Four wires run through the middle of a robot's wrist joint, inside a motor shaft that turns at up to 4,000 rpm. We need the piece that shields them. It turns slowly with the joint's output and also carries a magnetic encoder ring.

From the output's front face, z = 0:
- hub with an Ø11 bore, z = 0 to 8, which has to hold the piece firmly
- motor shaft with an Ø13 bore around it
- bearing 10 × 15 × 4, z = 92.5 to 96.5
- a spacer, then the encoder ring, bore 10, z = 100.1 to 103.1, with a set screw
- circuit board at z = 105.1

The wires are two of Ø2 and two of Ø1. They twist up to a turn each way and need slack, so keep the inside as wide as you can. No load but its own. 2,000 a year.

The width inside is what counts, between wires that move and a shaft that spins. The tube is Ø12, 0.5 mm clear of the shaft all round. The bearing and encoder ring fix the far end at Ø10, so an Ø8 bore is about the limit: it leaves 1 mm of wall there and 2 mm in the long middle part. The wires have room to swing out and take up slack.

It is turned from 6061-T6, which is light and does not disturb the encoder's magnets. In front, an Ø11.05 seat 8 mm long is pressed into the hub, up to the step where the tube widens. At the back, a step at z = 92.5 stops the bearing on its Ø10.01 seat. Beyond it the end is Ø9.99, so spacer and encoder ring slide on by hand. It ends at z = 103.6, 1.5 mm under the board. Both mouths are chamfered to spare the wires.

The model, in FreeCAD:

```python
"""Wire tube 14. Here z = 0 is the joint's origin, 58.5 behind the output's front face, so the tube runs from z = -58.5 to 45.1."""

import FreeCAD as App
import Part
from FreeCAD import Vector

CENTRED = 0.01  # play of the encoder ring on the tube's end
TIGHT, PRESS = 0.01, 0.05  # k5 journal of a bearing; other press fits
WELL_DEPTH = 9
HUB_LENGTH = 8
PCB = 1.6
RING_GAP = 1

# Shaft line, encoders and board. Heights count from the rear plate
tube_bearing = ("6700", 10, 15, 4)  # number, bore, outside, width
tube = 12
tube_bore = 8
ring = (26, 3)  # encoder rings: outside, thickness
spacers = (56, 12, 6)  # circle, lower, upper

front = 47.5  # origin to the front edge
top = 63  # origin to the top of the cap
cap_wall = 2
thick = 5  # of the coupling's flange
gap = 5  # behind the flange, for the washer and a standard open-end spanner: 5 thick for M5, else 4
post = (61, 3, 25)  # circle, thread, length
skirt = 4.5  # how far the housing's front edge reaches over the nose ring

seam = 2 * gap + 0.5 - skirt  # from the front edge to the next rim
face = -front - seam - thick  # z of the output flange's mating face
notch = top - WELL_DEPTH  # under the heads of the cap's screws
deck = notch - cap_wall - post[2]  # back of the rear plate
head = deck + spacers[1]
tube_end = head + PCB + RING_GAP + ring[1] + 0.5


def outline(outside, inside):
    """The closed half section (r, z) of a round piece, from its corners (diameter, z, chamfer), each side in rising z."""
    corners = [*outside, *reversed(inside)]
    spots = [Vector(c[0] / 2, 0, c[1]) for c in corners]
    points = []
    for k, (corner, spot) in enumerate(zip(corners, spots)):
        if len(corner) == 2:
            points.append(spot)
        else:
            points += [spot + (other - spot).normalize() * corner[2] for other in (spots[k - 1], spots[(k + 1) % len(spots)])]
    return points


def half(points):
    """A half section as a face to revolve about z."""
    return Part.Face(Part.makePolygon(points + [points[0]]))


def wire_tube_outline():
    """Turns with the output, shields the wires from the motor shaft, and carries the output encoder's ring."""
    journal, end, back = tube_bearing[1] + TIGHT, tube_bearing[1] - CENTRED, head - RING_GAP
    step = back - tube_bearing[3]
    return outline([(tube - 1 + PRESS, face, 0.3), (tube - 1 + PRESS, face + HUB_LENGTH), (tube, face + HUB_LENGTH), (tube, step),
                    (journal, step), (journal, back), (end, back + 1), (end, tube_end, 0.3)],
                   [(tube_bore, face, 0.3), (tube_bore, tube_end, 0.3)])


result = half(wire_tube_outline()).revolve(Vector(0, 0, 0), Vector(0, 0, 1), 360)
Part.show(result)
```
